Housing for a slide-in drone battery, open at the back until a cap is welded on. Origin: outside of the closed front, mid-width, at the underside; y runs back and z up. In mm:

- Three pouch cells, together 38.4 wide, 84 long (y 7 to 91), z 5.8 to 47.8, 318 g. They swell by 8 % in width. Foam pads, 3.5 thick, go at each side and should be squeezed by 30 %.
- End pads at z 15.5 and 41.5 need a stop at y 5.5.
- Cap: joins at y 101.8.
- Plug: 12.8 x 4.2, through the front at z 35.5.
- Two side catches, 22.6 high about z 32, from y 88 to the cap.
- Aircraft tunnel: mouth 47.6 x 50.7, its corners rounded by 3.3 above and 10.8 below. The front must find its way in by feel.

A parcel shock of 40 g drives the cells forward. The case must resist fire. Plan for 50,000 a year, spare packs excluded.

A flame-retardant PC, rated V0, meets the fire demand, is tough in a drop, and welds to a cap of its own kind. The case is one moulding over a single deep core, with a slide for each catch's notch.

A core over 100 mm long needs draft, so the walls narrow by 0.5° toward the front. Outside the case is 47 x 50.1 mm at the back, 0.3 mm inside the tunnel all round. With 1.25 mm walls, 2.45 mm remains at each side of the cells where the pads sit, which is 30 % off 3.5 mm. Swelling takes 1.5 mm of that at each side.

The front edge is chamfered, 3 mm long and 1.6 mm deep, to lead the pack in. The lower corners are rounded by 10.5 mm and the upper ones by 3 mm.

Eight short ribs inside the front stop the end pads. At 40 g the cells press with 125 N on about 70 mm² of rib, under 2 MPa. The plug's opening has 0.1 mm to spare all round.

CAD program (CadQuery, mm):

```python
"""Battery case, drawn where it sits in the aircraft: the brief's origin is at x = 0, y = -26.5, z = 41.5."""

import math
import cadquery as cq

CORNER_R, ROOT_R = 0.7, 0.5  # inside the mouldings: where walls meet, and at the roots of ribs
SOCKET_Z = 77
PACK_W, PACK_Z, PACK_TOP, PACK_FRONT, PACK_BACK, PACK_WALL, PACK_R, PACK_DRAFT = 47, 41.5, 91.6, -26.5, 75.3, 1.25, (3, 10.5), 0.5
PACK_LEAD_IN = (3, 1.6)  # length and depth of the chamfer round its nose
CELL = (12.8, 84, 42)
CELL_Y = 22.5
END_PAD_Z = (57, 83)
END_GAP = 1.5
CATCH_Z = 73.5
CATCH_H = 22.6
CATCH_Y = 61.6
SIDES = (1, -1)


def tan(angle):
    return math.tan(math.radians(angle))


def across(outline, x0=-60, x1=60):
    """A side outline (y, z), drawn out from x0 to x1."""
    return cq.Workplane("YZ", origin=(x0, 0, 0)).polyline(outline).close().extrude(x1 - x0)


def pack_outline(y, inset=0.0):
    """The battery's section at y; it narrows toward its front by the draft."""
    inset += pack_rise(y)
    half, low, high = PACK_W / 2 - inset, PACK_Z + inset, PACK_TOP - inset
    upper, lower = (max(r - inset, 0.8) for r in PACK_R)
    return (
        cq.Workplane("XZ", origin=(0, y, 0))
        .moveTo(half - upper, high)
        .lineTo(upper - half, high)
        .tangentArcPoint((-upper, -upper))
        .lineTo(-half, low + lower)
        .tangentArcPoint((lower, -lower))
        .lineTo(half - lower, low)
        .tangentArcPoint((lower, lower))
        .lineTo(half, high - upper)
        .tangentArcPoint((-upper, upper))
        .close()
        .val()
    )


def pack_rise(y):
    """How far the battery's walls have drawn in at y, by their draft."""
    return max(PACK_BACK - y, 0) * tan(PACK_DRAFT)


CELL_FRONT = CELL_Y - CELL[1] / 2
PLUG = (12.8, 4.2)


def pack_body(wall=0.0):
    length, depth = PACK_LEAD_IN
    sections = [
        pack_outline(PACK_FRONT + wall, wall + depth * (1 - 0.75 * wall / length)),
        pack_outline(PACK_FRONT + length + wall / 4, wall),
        pack_outline(PACK_BACK, wall),
    ]
    body = cq.Workplane(obj=cq.Solid.makeLoft(sections, True))
    return body.faces("<Y").edges().fillet(CORNER_R + PACK_WALL - wall)


case = pack_body().cut(pack_body(PACK_WALL))

# ribs inside the nose, filleted where they meet the end wall
for pad in END_PAD_Z:
    for z in (pad - 3, pad + 3):
        for side in SIDES:
            rib = [
                (PACK_FRONT + 0.5, z - 0.65),
                (CELL_FRONT - END_GAP, z - 0.55),
                (CELL_FRONT - END_GAP, z + 0.55),
                (PACK_FRONT + 0.5, z + 0.65),
            ]
            case = case.union(across(rib, side * 10, side * 18))
end_wall = PACK_FRONT + PACK_WALL
case = case.edges(
    cq.selectors.BoxSelector(
        (-18.1, end_wall - 0.1, END_PAD_Z[0] - 4),
        (18.1, end_wall + 0.1, END_PAD_Z[1] + 4),
    )
).fillet(ROOT_R)

# openings for the catches, through the side walls
catch = [
    (CATCH_Y, CATCH_Z - CATCH_H / 2 - 0.05),
    (PACK_BACK + 1, CATCH_Z - CATCH_H / 2 - 0.2),
    (PACK_BACK + 1, CATCH_Z + CATCH_H / 2 + 0.2),
    (CATCH_Y, CATCH_Z + CATCH_H / 2 + 0.05),
]
for side in SIDES:
    case = case.cut(across(catch, side * 20, side * 25))

# slot for the plug, through the nose
case = case.cut(
    cq.Workplane("XY")
    .box(PLUG[0] + 0.2, 3, PLUG[1] + 0.2)
    .translate((0, PACK_FRONT + 0.5, SOCKET_Z))
)

result = case
```
